Fixed half of a swivelling bench vise; 4,000 a year. Datum: swivel axis and foot underside; x forward, z up, mm.
- Base: 152 ring; M10 studs at y ±53, up to z 31; 12 pin on the axis; 8 pin at radius 60, 114° clockwise from forward.
- Moving jaw's slide, running right through: 56 wide, round-topped, lower edges at z 52, 32 wide strip on top at z 114.
- Jaw plate: 127 × 21, back at x 77.5, bottom at z 170; M6 at y ±40, z 180.5.
- Pipe jaw: back at x 61, z 139; tang 19 square, 17 long; 6 cross pin at x 52.5.
- Nut box, from below: x 51 to 133, 34.8 wide; flange x 37 to 147, top at z 30; M6 at x 43.5 and 140.5, y ±8.
- Release shaft: x 93, z 11; 12.95 near side, 10.95 far side; 6 stop pin at x 80.
- Load: 13 kN between jaw plate and nut box.
- Must allow light hammering and strip bending.

The work pushes the jaw plate back while the nut box pulls forward, so 13 kN bends the whole casting, and users will hammer on it. Ductile iron stands both. It is sand cast on its side, with the parting on the middle plane and one core.

The core leaves the tunnel 60 mm wide, 2 mm clear of the slide's sides. Only the floor and a 32.2 mm slot for the strip are broached, with 0.2 mm of play above the strip. The floor is stepped down behind its nose, so the slide bears on a land 15 mm long at the very front, where the lever against tipping is longest.

The nut box pushes on the front wall of a milled window, not on its screws. Two cored rooms save about a kilogram; 25 mm of iron stays under the anvil. Flutes beside the tunnel give a socket room over the studs. The stud pads lie at z 18, which leaves 13 mm of thread for the nuts. Powder coat covers all but the anvil and the fitting faces.

The part in build123d (millimetres):

```python
"""Body.

The origin lies on the swivel axis, 84 below the foot's underside, so every z here is 84 more than in the brief.
"""

from functools import cache
from math import cos, radians, sin, tan
from build123d import *

DRAFT, EDGE, STOCK = 1, 2.5, 2  # the castings' draft, edge radius and machining stock
JAW_X = 90
JAW_TOP = 275
JAW_W = 127
LEDGE, THROAT, EAR_BACK, PIPE_PIN_X, EAR_Z = 8, 29, 34.5, 37.5, 243.5
INSERT_T = 12.5
INSERT_H = 21
INSERT_SCREW_Y = 40
INSERT_TAP = 13
INSERT_DRILL = 15
PIPE_Z = 223
PIPE_PIN_D = 6
TANG_L = 17
POCKET = 20.5
SLIDE_W = 56
SLIDE_Z = 136
SLIDE_TOP = 198
SHOULDER_Z = 167
STRIP_W = 32
STRIP_Z = 188.5
GUIDE_PLAY = 0.2
CAST_PLAY = 2
BODY_W, ARCH_TOP, BACK_X, BACK_SLOPE, HORN_X, HORN_Z = 76, 208, -49, 13, -127, 245.5
HEAD_PLAN = [(70, -33.5), (-39, -25.5), (-130, -5)]
ANVIL_X, ANVIL_L, ANVIL_W, ANVIL_Z = -12.5, 54, 43, 274
CHEEK_X, CHEEK_Z, CHEEK_R = 115, 109, 36
SHELF_TAIL, SHELF_NOSE, SHELF_Z, SHELF_R = -64, 153, 87.5, 14
SHELF_STEPS = [(66, 2), (78, 5), (114, 5), (117, 3), (135, 3), (141, -3)]  # x, depth under the slide
FOOT_R, FOOT_Z, PAD_W, PAD_OUT, PAD_Z, FLUTE_R = 76, 99.5, 22, 68, 102, 18.5
HOLLOWS = [(-40, 26, 38, 109, 155), (-28, 34, 27, 175, 249)]  # x0, x1, width, z0, z1 of the cored rooms
WINDOW_W, WINDOW_R = 35, 6.5  # the nut block's window
SEAT_Z = 84
LOCK_Y = 53
LOCK_HOLE_D = 11
CENTRE_PIN_IN = 15
CENTRE_SEAT = 11.98
GUIDE_PIN_R = 60
GUIDE_PIN_ANGLE = -114
GUIDE_HOLE = 8.2
LEVER_X = 93
LEVER_Z = 95
LEVER_HOLE = 13
FAR_HOLE = 11
STOP_AT = 13
STOP_D = 6
STOP_L = 20
BLOCK_REAR = 51
BLOCK_FRONT = 133
BLOCK_PLAY = 0.2
FLANGE_L, FLANGE_Z, BLOCK_SCREW_OUT, BLOCK_SCREW_Y, BLOCK_TAP, BLOCK_DRILL = 14, 114, 7.5, 8, 12, 15
SEAT_STEP, INSERT_Z = JAW_TOP - INSERT_H, JAW_TOP - INSERT_H / 2
GUIDE_PIN = (GUIDE_PIN_R * cos(radians(GUIDE_PIN_ANGLE)), GUIDE_PIN_R * sin(radians(GUIDE_PIN_ANGLE)))
FLANGE = (BLOCK_REAR - FLANGE_L, BLOCK_FRONT + FLANGE_L)
WINDOW, RECESS = (BLOCK_REAR - BLOCK_PLAY, BLOCK_FRONT), (FLANGE[0] - 2, FLANGE[1] + 2)
BLOCK_SCREWS = [(x, y) for x in (BLOCK_REAR - BLOCK_SCREW_OUT, BLOCK_FRONT + BLOCK_SCREW_OUT) for y in (-BLOCK_SCREW_Y, BLOCK_SCREW_Y)]
LOW, HIGH = (Align.CENTER, Align.CENTER, Align.MIN), (Align.CENTER, Align.CENTER, Align.MAX)


def outline(*corners):
    """A face from corners (u, v), or (u, v, radius) where they are rounded."""
    with BuildSketch() as face:
        with BuildLine():
            FilletPolyline(*[c[:2] for c in corners], radius=[c[2] if len(c) > 2 else 0 for c in corners], close=True)
        make_face()
    return face.sketch


def slab(corners, width, angle=DRAFT):
    """The near half of a side outline (x, z), with draft from the parting at y = 0."""
    with BuildPart() as half:
        with BuildSketch(Plane.XZ):
            add(outline(*corners))
        extrude(amount=width / 2)
        draft(half.faces().sort_by(Axis.Y)[1:-1], Plane.XZ, angle)
    return half.part


def arch(width, bottom, top, x0, x1):
    """A round-topped section that runs along x."""
    with BuildPart() as bar:
        with BuildSketch(Plane.YZ.offset(x0)):
            with BuildLine():
                r = width / 2
                ThreePointArc((-r, top - r), (0, top), (r, top - r))
                Polyline((r, top - r), (r, bottom), (-r, bottom), (-r, top - r))
            make_face()
        extrude(amount=x1 - x0)
    return bar.part


def block(x0, x1, width, z0, z1, radius=0):
    """A block on the middle plane, with its upright edges rounded."""
    with BuildPart() as box:
        with Locations(((x0 + x1) / 2, 0, z0)):
            Box(x1 - x0, width, z1 - z0, align=LOW)
        if radius:
            fillet(box.edges().filter_by(Axis.Z), radius)
    return box.part


def drilled(d, depth, tap_d=0, tap_depth=0):
    """A blind hole down -z with the drill's point, and its thread."""
    with BuildPart() as hole:
        with BuildSketch(Plane.XZ):
            add(outline((0, 0), (d / 2, 0), (d / 2, -depth), (0, -depth - d / 2 / tan(radians(59)))))
        revolve(axis=Axis.Z)
        if tap_d:
            Cylinder(tap_d / 2, tap_depth, align=HIGH)
    return hole.part


def seams(part):
    """The edges that the last feature left on a near half, clear of the parting and the underside."""
    return part.edges(Select.NEW).filter_by(lambda e: e.center().Y < -0.5 and e.center().Z > SEAT_Z + 1)


def tang_pocket(side):
    """The cored pocket for a pipe jaw; side is -1 in the rear jaw and 1 in the front jaw."""
    with BuildPart() as pocket:
        with BuildSketch(Plane.YZ.offset(JAW_X + side * (THROAT - 2))):
            with Locations((0, PIPE_Z)):
                RectangleRounded(POCKET, POCKET, 3)
        extrude(amount=side * (TANG_L + 4))
    return pocket.part


def jaw_cuts(side):
    """The insert's seat, its two M6 holes and the pipe pin's hole."""
    with BuildPart() as cuts:
        with Locations((JAW_X, 0, SEAT_STEP)):
            Box(2 * INSERT_T, JAW_W + 2, 2 * INSERT_H, align=LOW)
        with Locations(*[Pos(JAW_X + side * INSERT_T, y, INSERT_Z) * Rot(0, -side * 90, 0) for y in (-INSERT_SCREW_Y, INSERT_SCREW_Y)]):
            add(drilled(5, INSERT_DRILL, 6, INSERT_TAP))
        with Locations((JAW_X + side * PIPE_PIN_X, 0, PIPE_Z)):
            Cylinder(PIPE_PIN_D / 2, BODY_W, rotation=(90, 0, 0))
    return cuts.part


def back_z(x):
    """The height of the rear jaw's sloping back."""
    return JAW_TOP - 1 - (JAW_X - INSERT_T - x) * tan(radians(BACK_SLOPE))


@cache
def body_casting():
    """The outside of the body, with stock on the anvil, the pads and the shelf."""
    face_x, ear_x, ledge_x = JAW_X - THROAT, JAW_X - EAR_BACK, JAW_X - LEDGE
    anvil0, anvil1, shelf_y = ANVIL_X - ANVIL_L / 2, ANVIL_X + ANVIL_L / 2, -SLIDE_W / 2
    with BuildPart() as half:
        # Widths: the round-shouldered tunnel, and the head that narrows to the horn
        add(arch(BODY_W, 0, ARCH_TOP, HEAD_PLAN[-1][0], SHELF_NOSE))
        split(bisect_by=Plane.XZ)
        with BuildSketch():
            with BuildLine():
                ThreePointArc(*HEAD_PLAN)
                Polyline(HEAD_PLAN[-1], (HEAD_PLAN[-1][0], 0), (HEAD_PLAN[0][0], 0), HEAD_PLAN[0])
            make_face()
        extrude(amount=JAW_TOP)
        fillet(seams(half).sort_by(SortBy.LENGTH)[-1], 4)
        # Side outline: back, horn, jaw face and cheek
        add(slab([(-63, SEAT_Z), (BACK_X, 117, 90), (BACK_X, 187, 45), (-100, 219, 90), (HORN_X, HORN_Z, 7.5), (-46, HORN_Z, 20),
                  (face_x, back_z(face_x)), (face_x, CHEEK_Z, CHEEK_R), (CHEEK_X, CHEEK_Z, 4), (CHEEK_X, SEAT_Z)], BODY_W + 4), mode=Mode.INTERSECT)
        fillet(seams(half), EDGE)
        # Anvil
        anvil = slab([(anvil0, EAR_Z - 5), (anvil0, ANVIL_Z + STOCK), (anvil1, ANVIL_Z + STOCK), (anvil1, EAR_Z - 5)], ANVIL_W)
        add(anvil.fillet(2, anvil.edges().group_by(Axis.Y)[0].filter_by(Axis.Z)))
        fillet(seams(half), 2)
        # Ear that carries the insert
        ear = slab([(ear_x, EAR_Z, 3), (ear_x, back_z(ear_x) + 0.5, 3), (ledge_x, back_z(ledge_x) + 0.5), (ledge_x, EAR_Z, 2)], JAW_W)
        add(ear.fillet(1, ear.edges().group_by(Axis.Y)[0]))
        fillet(seams(half).filter_by(lambda e: e.center().Z < back_z(ear_x) - 3), 2)
        # Shelf
        add(slab([(SHELF_TAIL, SEAT_Z), (SHELF_TAIL, SLIDE_Z + STOCK), (SHELF_NOSE, SLIDE_Z + STOCK), (SHELF_NOSE, SHELF_Z, SHELF_R),
                  (LEVER_X, SHELF_Z), (LEVER_X, SEAT_Z)], SLIDE_W))
        fillet(seams(half).filter_by_position(Axis.Y, -BODY_W, shelf_y + 0.1), 3)
        rim = half.edges().filter_by_position(Axis.Y, shelf_y - 0.1, shelf_y + 0.1).filter_by_position(Axis.Z, 0, SLIDE_Z)
        fillet(rim.filter_by(lambda e: not SHELF_TAIL + 1 < e.center().X < CHEEK_X + 5), 1.5)
        # Foot
        with BuildSketch(Plane.XZ):
            add(outline((0, SEAT_Z), (FOOT_R, SEAT_Z), (FOOT_R - EDGE, FOOT_Z, 3), (0, FOOT_Z + 2)))
        revolve(axis=Axis.Z, revolution_arc=-180)
        fillet(seams(half), 3)
        # The lock nut's pad, and the flute that clears a socket
        with BuildSketch(Plane.XY.offset(PAD_Z + STOCK)):
            add(outline((1 - PAD_W / 2, -PAD_OUT, 6), (PAD_W / 2 - 1, -PAD_OUT, 6), (PAD_W / 2, shelf_y), (-PAD_W / 2, shelf_y)))
        extrude(amount=-12, taper=-20)
        with Locations((0, -LOCK_Y, PAD_Z + STOCK)):
            Cylinder(FLUTE_R, ARCH_TOP, align=LOW, mode=Mode.SUBTRACT)
        mirror(about=Plane.XZ)
    return half.part


@cache
def body_hollows():
    """What the core leaves: the tunnel's arch, the two rooms that lighten it, and the pipe jaw's pocket."""
    with BuildPart() as room:
        add(arch(SLIDE_W + 2 * CAST_PLAY, SLIDE_Z + STOCK, SLIDE_TOP - 1.5, HORN_X + 20, SHELF_NOSE + 20))
        for sizes in HOLLOWS:
            hollow = block(*sizes)
            add(hollow.fillet(8, hollow.edges()))
        add(tang_pocket(-1))
    return room.part


def shelf_relief():
    """The steps in the shelf's top, which leave a land at its nose."""
    steps = [(x, SLIDE_Z - depth) for x, depth in SHELF_STEPS]
    near = slab([(steps[0][0], SLIDE_Z + 6), *steps, (steps[-1][0], SLIDE_Z + 6)], BODY_W + 4, -DRAFT)
    return near + near.mirror(Plane.XZ)


def guide_section():
    """The broached outline (y, z) of the tunnel: floor, and the slot for the slide's strip."""
    side, slot, top = SLIDE_W / 2 + CAST_PLAY, (STRIP_W + GUIDE_PLAY) / 2, SLIDE_TOP + GUIDE_PLAY
    right = [(side, SLIDE_Z), (side, SHOULDER_Z - 10), (slot, STRIP_Z - 4), (slot, top)]
    return right + [(-y, z) for y, z in reversed(right)]


with BuildPart() as body:
    add(body_casting())
    add([body_hollows(), shelf_relief(), jaw_cuts(-1)], mode=Mode.SUBTRACT)
    with BuildSketch(Plane.YZ):
        add(outline(*guide_section()))
    extrude(amount=2 * SHELF_NOSE, both=True, mode=Mode.SUBTRACT)
    add(block(ANVIL_X - ANVIL_L, ANVIL_X + ANVIL_L, BODY_W, ANVIL_Z, ANVIL_Z + 5), mode=Mode.SUBTRACT)
    # Window and flange seats of the nut block, with their four M6 holes
    add(block(*WINDOW, WINDOW_W, 0, SLIDE_Z + 1, WINDOW_R), mode=Mode.SUBTRACT)
    add(block(*RECESS, WINDOW_W, 0, FLANGE_Z, WINDOW_R), mode=Mode.SUBTRACT)
    with Locations(*[Pos(x, y, FLANGE_Z) * Rot(180, 0, 0) for x, y in BLOCK_SCREWS]):
        add(drilled(5, BLOCK_DRILL, 6, BLOCK_TAP), mode=Mode.SUBTRACT)
    # Swivel
    with Locations((0, -LOCK_Y, PAD_Z), (0, LOCK_Y, PAD_Z)):
        Cylinder(FLUTE_R - 0.5, 2 * STOCK, align=LOW, mode=Mode.SUBTRACT)
        Cylinder(LOCK_HOLE_D / 2, PAD_Z, align=HIGH, mode=Mode.SUBTRACT)
    with Locations(GUIDE_PIN):
        Cylinder(GUIDE_HOLE / 2, PAD_Z, align=LOW, mode=Mode.SUBTRACT)
    with Locations(Pos(0, 0, SEAT_Z) * Rot(180, 0, 0)):
        add(drilled(CENTRE_SEAT, CENTRE_PIN_IN + 2), mode=Mode.SUBTRACT)
    # Lever
    with Locations(Pos(LEVER_X, 0, LEVER_Z) * Rot(90, 0, 0)):
        Cylinder(LEVER_HOLE / 2, BODY_W, align=LOW, mode=Mode.SUBTRACT)
        Cylinder(FAR_HOLE / 2, BODY_W, align=HIGH, mode=Mode.SUBTRACT)
    with Locations(Pos(LEVER_X - STOP_AT, BODY_W / 2, LEVER_Z) * Rot(-90, 0, 0)):
        add(drilled(STOP_D, STOP_L / 2 + 2), mode=Mode.SUBTRACT)

result = body.part
```
